- Elbow of a handrail beside a treadmill: joins an upright rod to a horizontal sleeve that holds the rail.
- Rod: steel tube 40 × 8, vertical. Its axis is the datum.
- Sleeve: aluminium tube 70 × 5, leaving forward. Its axis is 5 mm above the rod's top end.
- A hand may press 675 N down, or 300 N sideways, 1,060 mm ahead of the rod's axis.
- The rod must neither turn nor pull out; the sleeve is never taken off.
- In plain sight and reach of the patient: no sharp corners.
- 120 a year.

Two tubes meet at a right angle here, and both bring large moments: 675 N × 1.06 m = 716 N m in bending and 318 N m in twist. A solid block handles both with two bores, so it is sawn from 6061 bar, 80 × 100 × 120 mm, and bored. A casting would save weight but needs tooling for 120 a year.

The rod goes 60 mm deep into a 40.1 mm bore, where the bending moment presses on the edges with about 30 MPa. A 10 mm cross hole takes a pin that stops it turning. Twist puts 7.9 kN in each shear plane, about 100 MPa in the pin and 40 in the block's 20 mm sides.

The sleeve sits 45 mm deep in a 70.1 mm bore and is welded round. Its axis lies 65 mm above the block's underside. The two bores overlap in height, and 10 mm of metal stays between them. The four edges along the sleeve's direction are rounded to 5 mm. The edges round the front and rear faces are rounded to 2 mm: left square, they would be sharp where the patient can reach them, which the brief forbids. The front ones are rounded only after welding, and the round runs out where the weld reaches the edge and blunts it: the 5 mm fillet needs all 5 mm of face on each side of the sleeve. The program leaves the weld off and draws the round whole.

CAD program (OpenSCAD, mm):

```openscad
// Rail head. The rod's axis is Z; the sleeve leaves toward -Y.

$fn = 96;

LEAD_IN = 0.5;
ROD_D = 40;
ROD_ZS = [565, 1230];
HEAD_SIZE = [80, 100, 120];
HEAD_Z = 1170;
HEAD_PIN_Z = 30;
HANDRAIL_Z = 1235;
SLEEVE_D = 70;

HEAD_REAR = 25;
SLEEVE_SEAT = 45;
CORNER_R = 5;
EDGE_R = 2;
eps = 0.01;

w = HEAD_SIZE[0];
deep = HEAD_SIZE[1];
high = HEAD_SIZE[2];

// A round bar along Z with filleted ends.
module corner_bar(r, h, fillet_r) {
    rotate_extrude()
        intersection() {
            hull()
                for (x = [-1, 1], y = [fillet_r, h - fillet_r])
                    translate([x * (r - fillet_r), y])
                        circle(fillet_r);
            square([r + 1, h]);
        }
}

module block() {
    translate([0, HEAD_REAR, 0])
        rotate([90, 0, 0])
            hull()
                for (x = [-w / 2 + CORNER_R, w / 2 - CORNER_R], z = [CORNER_R, high - CORNER_R])
                    translate([x, z, 0])
                        corner_bar(CORNER_R, deep, EDGE_R);
}

// A bore with a lead-in, from the origin along +Z.
module seat(d, depth) {
    rotate_extrude()
        polygon([
            [0, -eps],
            [d / 2 + LEAD_IN + eps, -eps],
            [d / 2, LEAD_IN],
            [d / 2, depth],
            [0, depth]
        ]);
}

difference() {
    block();

    seat(ROD_D + 0.1, ROD_ZS[1] - HEAD_Z);

    translate([0, HEAD_REAR - deep, HANDRAIL_Z - HEAD_Z])
        rotate([-90, 0, 0])
            seat(SLEEVE_D + 0.1, SLEEVE_SEAT);

    translate([0, 0, HEAD_PIN_Z])
        rotate([0, 90, 0])
            cylinder(d = 10, h = w + 2, center = true);
}
```
